A guarded robot cell stands on posts 120 mm square. At three corners, a second floor bracket is needed along the post's side. Guard strips and screw heads stand 11.3 mm out from that side, so nothing can bolt to it there.

- Joins permanently to the front bracket's ear, an 8 mm steel plate. The ear's rear face is flush with the post's front face. It reaches 24 mm past the post's side, from 26 to 290 mm above the floor.
- Clears the guard strips and screw heads.
- Holds to concrete with M12 anchors, which must be reachable from above.
- Takes 510 N horizontally, in any direction.
- Stands indoors, where trolleys pass.
- 36 a year.

The only neighbour to hold on to is the ear, so this bracket is welded to it. S235 plate, 8 mm thick like the ear, suits that weld. It is laser cut and folded once, with a 10 mm inner radius.

The upright is 290 mm high, to match the ear's top, and 140 mm long. With its outer face flush with the ear's end, it stands 16 mm off the post and clears the screw heads by 4.7 mm. It has no bolt holes, since nothing behind it can take a bolt.

The foot reaches out 82 mm and has two 14 mm holes, 104 mm apart, for the M12 anchors. The weld runs from 26 to 284 mm above the floor, where the upright's top corner begins to round, so it is 258 mm long. If the far anchor takes all the load, the lever to the weld is 122 mm: 510 x 122 / (258 x 8² / 6) = 22.6 MPa. The load acts at floor level, 155 mm below the weld's middle, so it also twists the plate: 3 x 510 x 155 / (258 x 8²) = 14.4 MPa of shear. Together they make √(22.6² + 3 x 14.4²) = 34 MPa, which is low for this steel. The foot's outer corners are rounded to 6 mm, because people and trolleys pass them. The upright's top corners are rounded to 6 mm too, since a square one would stand free at shin height, 290 mm up. Both are cut so, since either end of the upright may be the one that meets the ear.

The part in CadQuery (millimetres):

```python
"""Side anchor.

z = 0 is the floor. y = 0 is the upright's face toward the post, and the foot reaches out along -y.
x runs along the post's side, from the middle of the upright; either end may meet the ear.
"""

import cadquery as cq

ANCHOR_T = 8
ANCHOR_R = 10
ANCHOR_H = 290
SIDE_ANCHOR_W, SIDE_ANCHOR_FOOT = 140, 82

width = SIDE_ANCHOR_W
foot = SIDE_ANCHOR_FOOT

# Sheet bent square
bracket = (
    cq.Workplane("YZ")
    .polyline([
        (0, 0),
        (0, ANCHOR_H),
        (-ANCHOR_T, ANCHOR_H),
        (-ANCHOR_T, ANCHOR_T),
        (-foot, ANCHOR_T),
        (-foot, 0),
    ])
    .close()
    .extrude(width / 2, both=True)
)
bracket = bracket.edges(cq.selectors.NearestToPointSelector((0, -ANCHOR_T, ANCHOR_T))).fillet(ANCHOR_R)
bracket = bracket.edges(cq.selectors.NearestToPointSelector((0, 0, 0))).fillet(ANCHOR_R + ANCHOR_T)

# Rounded corners of the foot and the upright
bracket = bracket.edges("|Z and <Y").fillet(6)
bracket = bracket.edges("|Y and >Z").fillet(6)

# for M12 floor anchors
holes = (
    cq.Workplane("XY")
    .pushPoints([(side * (width / 2 - 18), 26 - foot) for side in (-1, 1)])
    .circle(14 / 2)
    .extrude(ANCHOR_T)
)

result = bracket.cut(holes)
```
